- Output shaft of a toy's gearbox. It takes torque from one gear and turns a crank on each side.
- Distances are from the gearbox's middle. The driving gear sits between 4.6 and 1.1 mm on the left. A bush on each side turns with the shaft, from 4.8 to 13.4 mm.
- Each crank reaches from 13.8 to 20.0 mm, and its outer face must stay closed.
- The bores of driving gear, bushes and cranks will be moulded to suit the shaft's section.
- Another gear spins freely on the shaft near the middle. Its round bore is fixed at 2.45 mm.
- Torque: 27 mN m running, 42 mN m stalled, possibly all into one crank.
- A child pushes the cranks on by hand and touches the bare shaft. EN 71 applies.
- 100,000 a year.

The shaft has to drive moulded bores without keys or glue, yet let a round-bored gear spin on it. A hexagon of 2 mm across flats does both. Its corners measure 2.31 mm, so they turn inside the 2.45 mm bore with 0.14 mm to spare.

If all 42 N mm goes into one crank, a 2 mm circle inside the section sees 16 x 42/(π x 2³) = 27 MPa. That is easy for steel but leaves little margin in a moulded plastic shaft. I choose C45 without lead, because children handle it.

Bright hexagon bar already has the finished flats, so the sides need no machining and the bar is sawn to length. At 38 mm it ends 1 mm inside each crank's outer face.

Both ends are ground to a 45 degree point with a 1.7 mm flat, which finds the crank's bore when a child pushes it on. Tumbling takes off the burrs.

CAD program (build123d, mm):

```python
"""Hex shaft."""

from build123d import *

LEAD = 0.3
HEX = 2
HEX_LONG = 38
HEX_TIP = 1.7


def shape(corners):
    """A polygon; a corner with a third number is rounded by that radius."""
    with BuildSketch() as sketch:
        Polygon(*[corner[:2] for corner in corners], align=None)
        for x, y, radius in (corner for corner in corners if len(corner) == 3):
            fillet(sketch.vertices().sort_by_distance((x, y, 0))[0], radius)
    return sketch.sketch


def turned(profile, axis=Axis.Z):
    """A solid of revolution from (along the axis, radius) corners."""
    with BuildPart() as part:
        with BuildSketch(Plane.ZX if axis == Axis.Z else Plane.XY):
            add(shape(profile))
        revolve(axis=axis)
    return part.part


def hexagon(across_flats):
    with BuildSketch() as sketch:
        RegularPolygon(across_flats / 2, 6, major_radius=False)
    return sketch.sketch


end, tip = HEX_LONG / 2, HEX_TIP / 2
with BuildPart() as shaft:
    extrude(hexagon(HEX), amount=HEX_LONG / 2, both=True)
    add(turned([(-end, 0), (-end, tip), (2 * LEAD - end, tip + 2 * LEAD), (end - 2 * LEAD, tip + 2 * LEAD), (end, tip), (end, 0)]), mode=Mode.INTERSECT)

result = shaft.part
```
